Fitters reach the cable loop inside a robot's wrist through a round opening in the side of its aluminium casting, and this cap closes it against dust and oil mist. The opening is a 44 mm bore in a wall 5 mm thick, at the bottom of a flat recess 67 mm across; taking that recess's floor as datum, the casting's outer skin lies 4 mm out and nothing should stand beyond it, since the wrist enters machine doors, while moving cables pass 5.5 mm inside. The cap carries no load beyond knocks, comes off only for service, and is needed 300 times a year.

A round cap in a round recess is a turning job, here in 6061.

A plug, 43.8 mm across and 3 mm deep, centres it in the bore and stays 2.5 mm clear of the cables. Round it lies a flange 66 mm across and only 1.5 mm thick. With M3 button heads of 1.65 mm on top this makes 3.15 mm, so the heads stay below the skin. The middle, 45 mm across, rises to the full 4 mm and ends flush.

A thin flange lifts between distant screws, and the joint has only liquid sealant. So sixteen M3 screws stand on a 56 mm circle, 11 mm apart, halfway between bore and rim. The 5 mm wall gives them enough thread.

Two blind 3 mm holes in the face end inside the solid plug, so they open no way in.

The model, in OpenSCAD:

```openscad
// Axis 5 cap.

$fn = 96;

LEAD = 0.5;
CLEARANCE = 3.4;  // M3
CAP_D = 66;
CAP_BOSS = 45;
CAP_BORE = 44;
CAP_CIRCLE = 56;
CAP_FLANGE = 1.5;
CAP_HIGH = 4;
CAP_HOLES = [-10, 10.5];
CAP_SPOTS = 16;
eps = 0.01;

// Places on a bolt circle; they straddle the centre lines.
module ring(circle, count) {
    for (k = [0 : count - 1])
        rotate([0, 0, 180 / count + 360 * k / count])
            translate([circle / 2, 0, 0])
                children();
}

// A hole down from its mouth at z = 0; a blind one ends in a drill point.
module hole_shape(d, depth, through = true) {
    bottom = through ? -depth - eps : -depth;
    tip = through ? bottom : bottom - d / 2 * tan(20);
    rotate_extrude()
        polygon([[0, eps], [d / 2, eps], [d / 2, bottom], [0, tip]]);
}

// The half section, with a 45 degree lead-in on the spigot and the boss.
module cap_profile() {
    spigot = (CAP_BORE - 0.2) / 2;
    boss = CAP_BOSS / 2;
    polygon([
        [0, -3],
        [spigot - LEAD, -3],
        [spigot, -3 + LEAD],
        [spigot, 0],
        [CAP_D / 2, 0],
        [CAP_D / 2, CAP_FLANGE],
        [boss, CAP_FLANGE],
        [boss, CAP_HIGH - LEAD],
        [boss - LEAD, CAP_HIGH],
        [0, CAP_HIGH]
    ]);
}

difference() {
    rotate_extrude()
        cap_profile();

    // screws
    translate([0, 0, CAP_FLANGE])
        ring(CAP_CIRCLE, CAP_SPOTS)
            hole_shape(CLEARANCE, CAP_FLANGE);

    // face holes
    for (s = [-1, 1])
        translate([CAP_HOLES[0], s * CAP_HOLES[1], CAP_HIGH])
            hole_shape(3, 4, through = false);
}
```
